- Holds a whip antenna behind the rear edge of a robot's deck.
- Datum: the deck's top face, and the line through two M5 screws 22 mm apart across the robot. The deck ends 14 mm behind this line.
- Antenna: its axis is 124 mm behind the line, midway between the screws. It seats 19.4 mm above the deck.
- Antenna base: 24 mm across, with a 5/8-24 stem 16 mm long. A 4 mm nut, 20 mm across flats, goes on from below, then the cable.
- Load: 10 N in any direction at the whip's tip, 664 mm above its seat.
- Outdoors, rinsed down, with disinfectant about.
- 60 a year.

The tip load sets the section: 10 N × 0.68 m is 6.8 N m at the screws. A strip 40 × 5 mm, less two 5.5 mm holes, has a modulus of 121 mm³ and sees 56 MPa. S235 carries that easily, and powder coat keeps the rust off.

One laser-cut blank with two shallow, opposite bends lifts the strip from the deck to the antenna's seat. The bends have a 6 mm inner radius, a little more than the thickness. The first starts 10 mm beyond the deck's edge, so the strip lies flat right up to that edge.

The antenna's hole is 16.3 mm for the 15.9 mm stem. With 5 mm of bracket and 4 mm of nut, 7 mm of the stem stays free for the cable's connector.

The model, in CadQuery:

```python
"""Antenna bracket. The deck's top face lies at z = 356.6, the line through the two screws at x = 194, and the middle between them at y = 40."""

import math

import cadquery as cq

FREE = {3: 3.4, 4: 4.5, 5: 5.5, 6: 6.6, 8: 9, 10: 11, 12: 13.5}  # ISO 273 clearance holes
SEATED_T = 1.6
DECK_T = 5
DECK_REAR = (175, 350)
DECK_XS = (180, 920)
ANTENNA_AT = (70, 40)
ANTENNA_Z = 376
BRACKET_W = 40
BRACKET_T = 5
DECK_Z = DECK_REAR[1] + SEATED_T + DECK_T
BRACKET_SCREWS = [(DECK_XS[0] + 14, ANTENNA_AT[1] + s * 11) for s in (-1, 1)]

x = DECK_XS[0] - 12
path = [(ANTENNA_AT[0] - 18, ANTENNA_Z - BRACKET_T), (x - 36, ANTENNA_Z - BRACKET_T), (x, DECK_Z), (DECK_XS[0] + 26, DECK_Z)]

# Both bends turn by the same angle, so their mitres are alike
slope = math.atan2(path[1][1] - path[2][1], path[2][0] - path[1][0])
mitre = BRACKET_T * math.tan(slope / 2)
other = [(px + dx, pz + BRACKET_T) for (px, pz), dx in zip(path, (0, mitre, mitre, 0))]

bracket = (
    cq.Workplane("XZ", origin=(0, ANTENNA_AT[1], 0))
    .polyline(path + other[::-1])
    .close()
    .extrude(BRACKET_W / 2, both=True)
)

inner_r = BRACKET_T + 1
outer_r = inner_r + BRACKET_T
for (px, pz), radius in (
    (path[1], inner_r),
    (other[1], outer_r),
    (path[2], outer_r),
    (other[2], inner_r),
):
    bend = cq.selectors.NearestToPointSelector((px, ANTENNA_AT[1], pz))
    bracket = bracket.edges(bend).fillet(radius)

bracket = (
    bracket.copyWorkplane(cq.Workplane("XY", origin=(0, 0, ANTENNA_Z)))
    .pushPoints(BRACKET_SCREWS)
    .hole(FREE[5])
    .pushPoints([ANTENNA_AT])
    .hole(16.3)  # N-type bulkhead, 5/8-24
)

result = bracket
```
